A strain wave reducer needs its output member: it meshes with a held, elastic gear of 100 teeth, must give a ratio of 51, and carries a robot link bolted flat to its face, with 25 N m momentarily and 40 N m of tilting at rest. Measured from that face, the gear's teeth lie from 0.3 to 4.1 mm, 0.38 thick at radius 14.35, with tips at 14.45, lifted 0.22 by a cam; behind them its tube is 28 mm across, and its diaphragm begins at 12.9. Outside, 68 crossed rollers of 1.5 × 1.45 circle at 33.2 mm diameter, 9.5 mm in, within a fixed bore of 33.5 that opens to 35.1 up to 4.7 mm, and a 1 mm O-ring sits at 6.2 in a groove 35 across and 1.3 wide; backlash may be 20 arc seconds, the link can be drilled to suit, and 3,000 are made a year.

A ratio of 51 with the elastic gear held calls for 102 teeth: 102 / (102 - 100) = 51. Teeth and inner race share one ring, since the wall between roots and outside is only 2.5 mm and the 3 mm heads of joining screws would not fit.

It is turned from 42CrMo4 tube and broached. The bore behind the teeth is 29.6 mm, wider than the 29.52 roots, so the broach is drawn right through. Race and seal land are then induction hardened and ground true to the teeth. The gaps are 0.426 mm wide at radius 14.57, for a light preload that removes backlash: teeth on either side of the cam's long axis bear on opposite flanks. The width alone doesn't ensure this, as 20 arc seconds are only 0.0014 mm there and each flank of both gears may be out by 0.003. So both are sorted over pins into three classes, and thick teeth are paired with wide gaps.

The 33.2 mm seal land squeezes the cord by 0.1, and a ramp leads the O-ring onto it.

Sixteen M1.6 threads lie on a 32 mm circle, with about 0.45 mm of wall on either side. Each screw must clamp with 25 / (0.016 × 0.15 × 16) = 650 N. On its 1.27 mm² that is 510 MPa, so the link takes screws of class 12.9, at 0.19 N m; stainless A2-70 would yield at 450. Four 1.5 mm pin holes back them up. The ring ends at 12.2 mm, 0.7 short of the diaphragm.

CAD program (CadQuery, mm):

```python
"""Circular spline. The output: inner teeth and the inner race in one ring; z = 0 at the output face."""

import math
import cadquery as cq

EDGE = 0.2
LEAD_IN = 0.3
HOLE_CHAMFER = 0.1
DRILL_POINT = 140
M1_6 = 1.6
PITCH = {M1_6: 0.35}
FLEX_TEETH = 100
RIGID_TEETH = FLEX_TEETH + 2
RIGID_TIP_R = 14.42
RIGID_GAP = ((14.38, 0.72), (14.57, 0.426), (14.76, 0.31))  # radius and width of the gap: it preloads the flexspline's tooth, and is free at its mouth
RACE_D = 33.2
RACE_Z = 9.5
RACE_GAP = 0.3  # between the two rings
ROLLER_D = 1.5
RACE_ROOT = 0.2  # radius in the apex, clear of the rollers' edges
SEAL_Z, SEAL_GROOVE_W = 6.2, 1.3
SEAL_LAND_D = 33.2
SEAL_RAMP = 0.5  # leads the O-ring onto its land
PILOT_D, PILOT_NOSE = 34.5, 0.15
PILOT_L = 4.4
RIGID_L = 12.2
RIGID_FACE_W, RIGID_LEAD_IN = 3.9, 0.4
RIGID_BORE = 29.6  # wider than the roots, so the broach is drawn right through
OUTPUT_HOLES, OUTPUT_CIRCLE = 16, 32.0
OUTPUT_THREAD, OUTPUT_HOLE, OUTPUT_MOUTH = 3.2, 3.9, 0.05
OUTPUT_PINS, OUTPUT_PIN_D, OUTPUT_PIN_DEPTH = 4, 1.5, 3.0  # for coiled pins ISO 8750, each midway between two screws
OUTPUT_PIN_ANGLE = 180 / OUTPUT_HOLES


def polar(radius, angle):
    return radius * math.cos(math.radians(angle)), radius * math.sin(math.radians(angle))


def rigid_flank():
    """Radius and half angle of a circular spline gap, from just inside the tips to its root."""
    return [(radius, math.degrees(width / 2 / radius)) for radius, width in RIGID_GAP]


def tooth_gaps(flank, count, length):
    """A ring of gaps with arcs for flanks, the first on the x axis; flank: three (radius, half angle), from the inside out."""
    lower, upper = ([polar(radius, side * half) for radius, half in flank] for side in (-1, 1))
    gap = (
        cq.Workplane("XY")
        .moveTo(*lower[0])
        .threePointArc(lower[1], lower[2])
        .threePointArc((flank[-1][0], 0), upper[2])
        .threePointArc(upper[1], upper[0])
        .threePointArc((flank[0][0], 0), lower[0])
        .close()
        .extrude(length)
        .val()
    )
    return cq.Workplane("XY").polarArray(0, 0, 360, count).eachpoint(lambda loc: gap.moved(loc))


def race_track(z):
    """The square track of the crossed rollers."""
    section = (
        cq.Sketch()
        .push([(RACE_D / 2, z)])
        .rect(ROLLER_D, ROLLER_D, angle=45)
        .reset()
        .vertices()
        .fillet(RACE_ROOT)
    )
    return cq.Workplane("XZ").placeSketch(section).revolve(360, (0, 0, 0), (0, 1, 0))


def tapped_hole(size, thread, depth, mouth=HOLE_CHAMFER):
    """What tap drill, tap and countersink take away above z = 0."""
    major, core = size / 2, (size - PITCH[size]) / 2
    point = core / math.tan(math.radians(DRILL_POINT / 2))
    return (
        cq.Workplane("XZ")
        .polyline([(0, 0), (major + mouth, 0), (major, mouth), (major, thread), (core, thread),
                   (core, depth), (0, depth + point)])
        .close()
        .revolve(360, (0, 0, 0), (0, 1, 0))
    )


pilot, seal_land, race_land, bore = PILOT_D / 2, SEAL_LAND_D / 2, (RACE_D - RACE_GAP) / 2, RIGID_BORE / 2
seal_end, teeth_end = SEAL_Z + SEAL_GROOVE_W / 2, RIGID_FACE_W + RIGID_LEAD_IN

spline = (
    cq.Workplane("XZ")
    .polyline([
        (RIGID_TIP_R + EDGE, 0), (pilot - PILOT_NOSE, 0), (pilot, LEAD_IN),
        (pilot, PILOT_L - EDGE), (pilot - EDGE, PILOT_L), (seal_land, PILOT_L), (seal_land, seal_end),
        (race_land, seal_end + SEAL_RAMP), (race_land, RIGID_L - LEAD_IN), (race_land - LEAD_IN, RIGID_L),
        (bore + LEAD_IN, RIGID_L), (bore, RIGID_L - LEAD_IN), (bore, teeth_end),
        (RIGID_TIP_R, RIGID_FACE_W), (RIGID_TIP_R, EDGE),
    ])
    .close()
    .revolve(360, (0, 0, 0), (0, 1, 0))
)
spline = spline.cut(race_track(RACE_Z))
spline = spline.cut(tooth_gaps(rigid_flank(), RIGID_TEETH, teeth_end))

screw_hole = tapped_hole(M1_6, OUTPUT_THREAD, OUTPUT_HOLE, OUTPUT_MOUTH).val()
spline = spline.cut(
    cq.Workplane("XY")
    .polarArray(OUTPUT_CIRCLE / 2, 0, 360, OUTPUT_HOLES)
    .eachpoint(lambda loc: screw_hole.moved(loc))
)

# seen from below, the angles run the other way
spline = (
    spline.faces("<Z")
    .workplane(origin=(0, 0, 0))
    .polarArray(OUTPUT_CIRCLE / 2, -OUTPUT_PIN_ANGLE, 360, OUTPUT_PINS)
    .cskHole(OUTPUT_PIN_D, OUTPUT_PIN_D + 2 * HOLE_CHAMFER, 90, OUTPUT_PIN_DEPTH)
)

result = spline
```
